Pocket stand for a tablet: this leg carries the fixed half of the hinge.

Datum: foot of the hinge axis; x up it, y along the leg, z towards the second leg; angles from +y to +z.

- The second leg opens 60°, then stops against 2,100 N mm. Folded, its 8 mm barrel fills x 5.6–15.4, widened to x 4.5–16.5 from 0 to 120°, with a stop tooth at −103.6°, 2.9–4 mm from the axis. From the tooth to −43.6° the barrel is cut back to 2.7 mm from the axis; from there the cut runs on as a flat, square to that radius, and out at the blade.
- Its sides push this hinge apart with 23 N each.
- Pin, x 0–21: 3.4 mm shank; ribs 3.55 mm across at x 17.2–19.5; head 5.4 x 1.5 mm; barbs 4.1 mm across, catching at x 0.9.
- Soft hook to be held: z −4 to 0, y 67–111, sole x −0.3; notch corner x 10, y 88, floor 10.5 mm long rising 11°; 7 N on its lip at x 20.
- 200,000 a year.

The stop decides the hinge. Two knuckles, 4.4 mm wide, straddle the barrel. On the leg's own side of the axis they step in by 1.1 mm, and these lugs meet the barrel's wide part after 60°. They are small, so a ledge also crosses the whole gap. Its face lies at −43.6°, where the tooth arrives at the same moment. Even so, 2,100 N mm would strain them to ABS's yield. A push of 20 N, 105 mm from the axis, is enough for that, so in ABS the stop would have no reserve. This leg is therefore polycarbonate, which yields at about 60 MPa against ABS's 40 or so. The second leg bears on the same faces, and the stop's load shears the pin, so polycarbonate is asked of their designers too. With all three in it, the stop yields at about 3,150 N mm, a push of 30 N at the same place.

The leg is injection moulded, cheap at this volume. Polycarbonate is dearer than ABS, but a leg takes only 10 g. The soft hook's designer is asked for a grade that bonds to it. The upper 3.5 mm bore grips the ribs. Counterbores of 5.7 mm, 1.5 and 1.2 mm deep, take the head and the barbs.

The blade is solid, with its inner face 0.2 mm back so that the hooks meet first. Beyond it a 2.4 mm tongue follows the hook's outline 1 mm inside, leaving 0.8 mm of soft skin on each face. Four hollow bosses reach both faces, so the second mould can clamp the tongue.

CAD program (FreeCAD, mm):

```python
"""Fork leg, in polycarbonate: ABS would yield at the stop."""

import FreeCAD as App
import Part
from FreeCAD import Vector
from math import asin, cos, degrees, radians, sin, tan

DRAFT, GAP_DRAFT = 1.5, 1
THICK, EDGE_R = 4, 1.4               # solid, to bear a hand against the stop; plain inner face
MID = THICK / 2
SET_BACK = 0.2                       # of the inner face: the hooks meet first, and a pinch takes the hinge past shut
HINGE_W = 21
INSET = 0.02                         # the blade's edges lie just inside the hinge's ends
SHOULDER_X, BLADE_CORNER_R = 31, 1.6
KINK_Y, KINK_R = 10.5, 30            # where the sloping edge starts to rise
SEAM_Y, SEAM_ANGLE = 67, 13.5        # the blade's slanted end
PROUD = 0.3                          # the rubber stands beyond the blade's edges
HOOK_ANGLE = 11                      # notch floor, lip and toe lean together
BACK_ANGLE = 27                      # the device leans on this face
NOTCH = (10, 88)                     # corner of back face and floor
NOTCH_W, NOTCH_R = 10.5, 0.8
LIP_X, LIP_THICK = 23.5, 11.2
CREST_R, LIP_R, LIP_END_R, TOE_R = 1.6, 3.5, 6, 6
BOSSES = [(6.5, 77.5), (18.5, 78), (6.5, 103.5), (18.5, 102.5)]
BOSS_D, BOSS_HOLE = 5, 2.4
TONGUE_THICK, TONGUE_EDGE_R, SKIN = 2.4, 0.6, 1         # hard core of the hook
HOOK_ROOT = 2                        # how far the hook's outline reaches into the blade
KEY_HOLES, KEY_HOLE_D = [(12.5, 78), (12.5, 103)], 2    # the two skins join through these
KNUCKLE_R, KNUCKLE_EDGE_R, SEAM_R = THICK, 1, 0.3
OUTER_W = 4.4                        # each outer knuckle
LEDGE_R = 2.9
LUG = 1.1                            # the rear stop lugs stand in from the outer knuckles
COUNTERBORE = 5.7
BORE, TAIL_SEAT = 3.5, 1.2
GAP_Y = 4.6                          # bottom of the fork's gap
HEAD_H = 1.5


def slope(angle):
    return tan(radians(angle))


ROOT_X = HINGE_W - INSET
SHOULDER_Y = SEAM_Y + SHOULDER_X * slope(SEAM_ANGLE)
RISE = (SHOULDER_X - ROOT_X) / (SHOULDER_Y - KINK_Y)
LEDGE_ANGLE = degrees(asin(MID / LEDGE_R))    # the ledge's tip lies on the blade's middle plane


def rod(radius, start, end):
    """A cylinder along the hinge axis."""
    cylinder = Part.makeCylinder(radius, end - start)
    cylinder.Placement = App.Placement(Vector(start, 0, 0), App.Rotation(Vector(1, 1, 1), 120))
    return cylinder


def on_seam(x, back=0):
    return Vector(x, SEAM_Y + x * slope(SEAM_ANGLE) - back, 0)


def heading(angle):
    return Vector(cos(radians(angle)), sin(radians(angle)), 0)


def meet(line, other):
    """Where two lines cross, each a point and a direction."""
    (p, u), (q, v) = line, other
    return p + u * ((q - p).cross(v).z / u.cross(v).z)


def rounded(corners, inset=0):
    """A plan from (point, corner radius) pairs, counterclockwise, drawn in by the inset all round."""
    points = [point for point, _ in corners]
    bends = []
    for before, (point, radius), after in zip(points[-1:] + points[:-1], corners, points[1:] + points[:1]):
        u, v = (before - point).normalize(), (after - point).normalize()
        bisector = (u + v).normalize()
        half = u.getAngle(v) / 2
        shrink = inset if v.cross(u).z > 0 else -inset    # hollow corners grow
        tip = point + bisector * (shrink / sin(half))
        if radius:
            radius -= shrink
        reach = radius / tan(half)
        bends.append((tip + u * reach, tip + bisector * (radius / sin(half) - radius), tip + v * reach, radius))
    edges = []
    for (start, middle, end, radius), following in zip(bends, bends[1:] + bends[:1]):
        if radius:
            edges.append(Part.Arc(start, middle, end).toShape())
        edges.append(Part.LineSegment(end, following[0]).toShape())
    return Part.Wire(edges)


def blade_plan():
    return [(Vector(INSET, -KNUCKLE_R, 0), 0), (Vector(ROOT_X, -KNUCKLE_R, 0), 0), (Vector(ROOT_X, KINK_Y, 0), KINK_R),
            (on_seam(SHOULDER_X), BLADE_CORNER_R), (on_seam(INSET), BLADE_CORNER_R)]


def hook_plan(skin=0):
    """The hook's outline, less a skin all round; its root reaches back into the blade."""
    ahead, notch = Vector(0, 1, 0), Vector(*NOTCH)
    lip, floor = heading(-HOOK_ANGLE), heading(90 - HOOK_ANGLE)
    back, back_normal = heading(-BACK_ANGLE), heading(90 - BACK_ANGLE)
    edges = [  # each with the radius of the corner that follows it
        ((on_seam(0, HOOK_ROOT), heading(SEAM_ANGLE)), 0),                                    # root
        ((Vector(SHOULDER_X + PROUD - skin, SHOULDER_Y, 0), Vector(RISE, 1, 0)), CREST_R),    # shoulder
        ((notch - back_normal * skin, back), NOTCH_R + skin),                                 # back face
        ((notch - lip * skin, floor), NOTCH_R + skin),                                        # floor
        ((notch + floor * (NOTCH_W + skin), lip), LIP_R - skin),                              # lip
        ((Vector(LIP_X - skin, 0, 0), ahead), LIP_END_R - skin),                              # top of the lip
        ((notch + floor * (NOTCH_W + LIP_THICK - skin), lip), TOE_R - skin),                  # toe
        ((Vector(INSET - PROUD + skin, 0, 0), ahead), 0)]                                     # sole
    return [(meet(edge, after), r) for (edge, r), (after, _) in zip(edges, edges[1:] + edges[:1])]


def drafted(plan, height, edge_r):
    """A plan raised from z = 0 with draft, its top edges rounded."""
    top = rounded(plan, height * slope(DRAFT)).translated(Vector(0, 0, height))
    solid = Part.makeLoft([rounded(plan), top], True, True)
    top_face = max(solid.Faces, key=lambda face: face.CenterOfMass.z)
    return solid.makeFillet(edge_r, top_face.Edges)


def slab(plan, thick, edge_r, set_back=0):
    """The same to both sides of a parting plane; the lower face may be set back."""
    lower = drafted(plan, thick / 2 - set_back, edge_r).mirror(Vector(0, 0, 0), Vector(0, 0, 1))
    return lower.fuse(drafted(plan, thick / 2, edge_r)).translated(Vector(0, 0, MID))


def pins(points, d, thick, angle=DRAFT):
    """Round pins, drafted to both sides of the parting plane."""
    end_r = d / 2 - thick / 2 * slope(angle)
    pin = (Part.makeCone(end_r, d / 2, thick / 2, Vector(0, 0, -thick / 2))
           .fuse(Part.makeCone(d / 2, end_r, thick / 2)))
    return [pin.translated(Vector(x, y, MID)) for x, y in points]


def blade():
    """What both legs share, drawn on the second leg's side, z above 0: the blade, and the tongue with its hollow bosses."""
    behind = Part.makeBox(2 * HINGE_W, 2 * KNUCKLE_R, 4 * THICK,
                          Vector(-HINGE_W / 2, -2 * KNUCKLE_R, -2 * THICK))
    return (slab(blade_plan(), THICK, EDGE_R, set_back=SET_BACK)
            .cut(behind)
            .fuse(slab(hook_plan(SKIN), TONGUE_THICK, TONGUE_EDGE_R))
            .fuse(pins(BOSSES, BOSS_D, THICK))
            .cut(pins(BOSSES, BOSS_HOLE, THICK, angle=-DRAFT))
            .cut(pins(KEY_HOLES, KEY_HOLE_D, TONGUE_THICK, angle=-DRAFT)))


def barrel(start, end, start_r=SEAM_R, end_r=SEAM_R):
    """A knuckle along the hinge axis, with the radii of its two edges."""
    knuckle = rod(KNUCKLE_R, start, end)
    for pick, radius in ((min, start_r), (max, end_r)):
        cap = pick(knuckle.Faces, key=lambda face: face.CenterOfMass.x)
        knuckle = knuckle.makeFillet(radius, cap.Edges)
    return knuckle


def gap(width, floor, mouth):
    """Room between the fork's sides, of the given width at its floor and widening to its mouth."""
    sections = []
    for z in (floor, mouth):
        flare = abs(z - floor) * slope(GAP_DRAFT)
        x, y = width / 2 + flare, GAP_Y + flare
        sections.append(Part.makePolygon([Vector(HINGE_W / 2 + i * x, j * y, z)
                                          for i, j in ((-1, -1), (1, -1), (1, 1), (-1, 1), (-1, -1))]))
    return Part.makeLoft(sections, True, True)


def make_fork_leg():
    leg = (blade().mirror(Vector(0, 0, 0), Vector(0, 0, 1))
           .fuse(barrel(0, OUTER_W, start_r=KNUCKLE_EDGE_R))
           .fuse(barrel(HINGE_W - OUTER_W, HINGE_W, end_r=KNUCKLE_EDGE_R)))
    # the gap for the middle knuckle is narrower on this leg's side of the axis, z below 0: its two steps are the lugs
    lug_x = OUTER_W - SEAM_R
    rear, front = Vector(lug_x, -KNUCKLE_R, 0), Vector(lug_x, KNUCKLE_R, 0)
    half_disc = Part.Wire([Part.Arc(rear, Vector(lug_x, 0, -KNUCKLE_R), front).toShape(),
                           Part.LineSegment(front, rear).toShape()])
    lugs = Part.Face(half_disc).extrude(Vector(HINGE_W - 2 * lug_x, 0, 0))
    lower_w = HINGE_W - 2 * (OUTER_W + LUG)
    leg = (leg.fuse(lugs)
           .cut(gap(HINGE_W - 2 * OUTER_W, 0, KNUCKLE_R))
           .cut(gap(lower_w, -MID, 0))
           .cut(gap(lower_w, -MID, -THICK)))
    # the ledge, square at its tip
    tip_y = MID / slope(LEDGE_ANGLE)
    profile = [Vector(OUTER_W, y, z) for y, z in (
        (tip_y, -MID), (2 * tip_y, -THICK), (2 * THICK, -THICK), (2 * THICK, -SET_BACK),
        (tip_y + (MID - SET_BACK) * slope(LEDGE_ANGLE), -SET_BACK))]
    ledge = (Part.Face(Part.makePolygon(profile + profile[:1]))
             .extrude(Vector(HINGE_W - 2 * OUTER_W, 0, 0)))
    leg = leg.fuse(ledge).cut(rod(BORE / 2, 0, HINGE_W))
    # seats for the pin's head and its barbs
    for start, end in ((HINGE_W - HEAD_H, HINGE_W), (0, TAIL_SEAT)):
        leg = leg.cut(rod(COUNTERBORE / 2, start, end))
    return leg.removeSplitter()


result = make_fork_leg()
Part.show(result)
```
